Each end of a motor's rotor needs a ring that closes off ten surface magnets and gives metal to drill away when the rotor is balanced. The ring sits on a 30.03 mm steel shaft against a core 49 mm across, whose magnets bring it to 56 mm; the finished rotor of about 3 kg slides through a 58 mm stator bore, turns at 3,000 rpm and may reach 120 °C. The core's keyway is 8 mm wide and 3.3 mm deep and runs through its whole 120 mm, but the key in it is 100 mm long and stands 3 mm out of the shaft. The ring must not short-circuit the magnets' field, and has up to 6 mm along the shaft. With two in a motor, we need 3,000 a year.

Aluminium does not carry the magnets' field and is easy to drill, so the ring is turned from 6061-T6 bar. Its outside is 56 mm, level with the magnets. It covers their ends and still leaves 1 mm all round in the stator's bore.

The hole is 29.97 mm, a press fit of 0.06 mm. At 100 °C above room temperature aluminium outgrows the steel by 30 × 0.000011 × 100 = 0.033 mm, so nearly half the grip is left.

The 5 mm thickness comes from balancing. Grade G 2.5 at 3,000 rpm allows 8 µm of offset, so 24 g mm may remain in a 3 kg rotor. The empty part of the keyway leaves the core about 6 g short at 17 mm radius, so every rotor starts some 100 g mm out. Drilled holes alone don't correct that. They must stop short of the core and the magnets, and a 6 mm hole, 4.5 mm deep to the drill's tip, removes 0.25 g at about 22 mm radius, or 5.5 g mm. Five side by side make only 24 g mm at each end. So a slot is milled first in each ring, opposite the key: 8 mm wide, 4 mm deep and 75° long at 22 mm radius. It removes 2.5 g, or about 50 g mm with its curve allowed for, and leaves 1 mm of metal over the core and magnets. A few holes then trim the rest. The ring as modelled below is still plain, so the slot must be added to its drawing. The edges are broken by 0.5 mm, which also helps the ring start on the shaft.

The model, in build123d:

```python
"""Balance ring."""

from build123d import *

PRESS = 0.03  # the shaft's seat is this much over 30 mm, and the ring's hole as much under
ROTOR_BORE = 30
ROTOR_D = 49
POLE_T = 3.5
BALANCE_T = 5


def figure(corners, plane=Plane.XY):
    """A polygon through corners (u, v, edge): an edge above 0 is a chamfer, below 0 a radius."""
    with BuildSketch(plane) as sketch:
        Polygon(*[corner[:2] for corner in corners], align=None)
        for u, v, *edge in corners:
            if edge:
                vertex = sketch.vertices().sort_by_distance((u, v, 0))[0]
                chamfer(vertex, edge[0]) if edge[0] > 0 else fillet(vertex, -edge[0])
    return sketch.sketch


def section(outline):
    """The half section of a round piece, from corners (diameter, z, edge)."""
    return figure([(d / 2, *rest) for d, *rest in outline], Plane.XZ)


def ring(bore, outside, width, edge=0.3):
    return [(bore, 0, edge), (outside, 0, edge), (outside, width, edge), (bore, width, edge)]


ROTOR_SEAT = ROTOR_BORE + PRESS
BALANCE_RING = ring(ROTOR_SEAT - 2 * PRESS, ROTOR_D + 2 * POLE_T, BALANCE_T, 0.5)
outline = BALANCE_RING

with BuildPart() as piece:
    revolve(section(outline), Axis.Z)

result = piece.part
```
